- Links two belt stages that turn a robot's tool; 1,330 rpm, both directions.
- Datum: underside of the lower bearing, z up.
- Bearings 10 by 22 by 6, at z = 0 to 6 and 28 to 34. A spacer parts their outer rings.
- Pinion, bore 8: z = −22.5 to 0, its hub against the lower bearing; belt middle at −13.
- Wheel, bore 8: z = −36.5 to −22.5; belt middle at −29.5.
- Both have keyways for one 2 by 2 by 20 key, centred where they meet, and are clamped from below by an M4 screw and washer.
- Peak torque 2.5 N m. Belt pulls 290 N at the pinion and 110 N at the wheel, nearly opposed, with belt tension on top.
- A floor lies at z = −44.5.
- 600 a year.

Bores and bearings fix most diameters, so the work lies in the steps. I turn the shaft from C45, mill the keyseat and grind the two 10 mm journals 0.01 over size, a light press in the bearings. Between them a 13 mm shoulder spaces the inner rings.

The clamp must squeeze the wheels, not the shaft. The 8 mm end therefore stops 0.5 mm short of the wheel's face. The step up to 10 mm lies 0.5 mm inside the lower bearing, so the pinion's hub bears on the bearing's ring.

Peak bending under the pinion's belt is 110 × 16.5 = 1.8 N m. If I count only a 6.8 mm core, because the keyseat is 1.2 deep, that is about 60 MPa, which leaves C45 ample room for belt tension. The torque puts 625 N on the key. Each wheel has some 9 mm of its length and 0.8 mm of its height, about 87 MPa.

The model, in OpenSCAD:

```openscad
/*
Countershaft. Wheel and pinion share one key, and the end screw clamps both against the lower bearing.

The solid stands with its lower end at z = 0, so the brief's datum, the lower bearing's underside, is at z = 36.
The heights among the constants count from the robot's table, where that datum lies at 350.
*/

$fn = 96;
eps = 0.01;

// M4 thread in the lower end
THREAD_D = 4;
PITCH = 0.7;
TAP_DRILL = 3.3;
DRILL_POINT = 140;
TAP_DEPTH = 8;

KEY_W = 2;
KEY_DEPTH = 1.2;
KEY_L = 20;
LONG_BELT_WIDTH = 15;  // from the tool's shaft to the pinion
LONG_BELT_Z = 337;
SHORT_BELT_WIDTH = 10;  // from the wheel, right under the pinion, to the motor that turns the tool
SHORT_BELT_Z = 320.5;
PULLEY_FLANGE_T = 1.5;
PULLEY_PLAY = 1;
BEARING_BORE = 10;
BEARING_W = 6;
BEARING_LOW = 350;
BEARING_TOP = 384;
JOURNAL_TIGHT = 0.01;
SHOULDER_D = 13;
SPINDLE_D = 8;
CLAMP_GAP = 0.5;
CHAMFER = 0.3;

// From the belt's middle to the outside of a small pulley's flange.
function pulley_half(width) = (width + PULLEY_PLAY) / 2 + PULLEY_FLANGE_T;

PINION_LOW = LONG_BELT_Z - pulley_half(LONG_BELT_WIDTH);
WHEEL_LOW = SHORT_BELT_Z - pulley_half(SHORT_BELT_WIDTH);
COUNTER_LOW = WHEEL_LOW + CLAMP_GAP;

module counter_profile() {
    spindle = (SPINDLE_D - 0.02) / 2;
    journal = (BEARING_BORE + JOURNAL_TIGHT) / 2;
    shoulder = SHOULDER_D / 2;
    journal_low = BEARING_LOW + CLAMP_GAP - COUNTER_LOW;
    shoulder_low = BEARING_LOW + BEARING_W - COUNTER_LOW;
    shoulder_top = BEARING_TOP - BEARING_W - COUNTER_LOW;
    top = BEARING_TOP - COUNTER_LOW;

    polygon([
        [0, 0],
        [spindle - CHAMFER, 0],
        [spindle, CHAMFER],
        [spindle, journal_low],
        [journal - CHAMFER, journal_low],
        [journal, journal_low + CHAMFER],
        [journal, shoulder_low],
        [shoulder, shoulder_low],
        [shoulder, shoulder_top],
        [journal, shoulder_top],
        [journal, top - CHAMFER],
        [journal - CHAMFER, top],
        [0, top]
    ]);
}

module keyseat(z) {
    translate([SPINDLE_D / 2 - KEY_DEPTH, 0, z])
        rotate([0, 90, 0])
            linear_extrude(SPINDLE_D)
                hull()
                    for (side = [-1, 1])
                        translate([side * (KEY_L - KEY_W) / 2, 0])
                            circle(d = KEY_W);
}

// Blind tapped hole up from z = 0, with the drill's run-out and point.
module tapped(depth) {
    core = TAP_DRILL / 2;
    deep = depth + 2.5 * PITCH;
    rotate_extrude()
        polygon([
            [0, -eps],
            [THREAD_D / 2, -eps],
            [THREAD_D / 2, depth],
            [core, depth],
            [core, deep],
            [0, deep + core / tan(DRILL_POINT / 2)]
        ]);
}

difference() {
    rotate_extrude() counter_profile();
    keyseat(PINION_LOW - COUNTER_LOW);
    tapped(TAP_DEPTH);
}
```
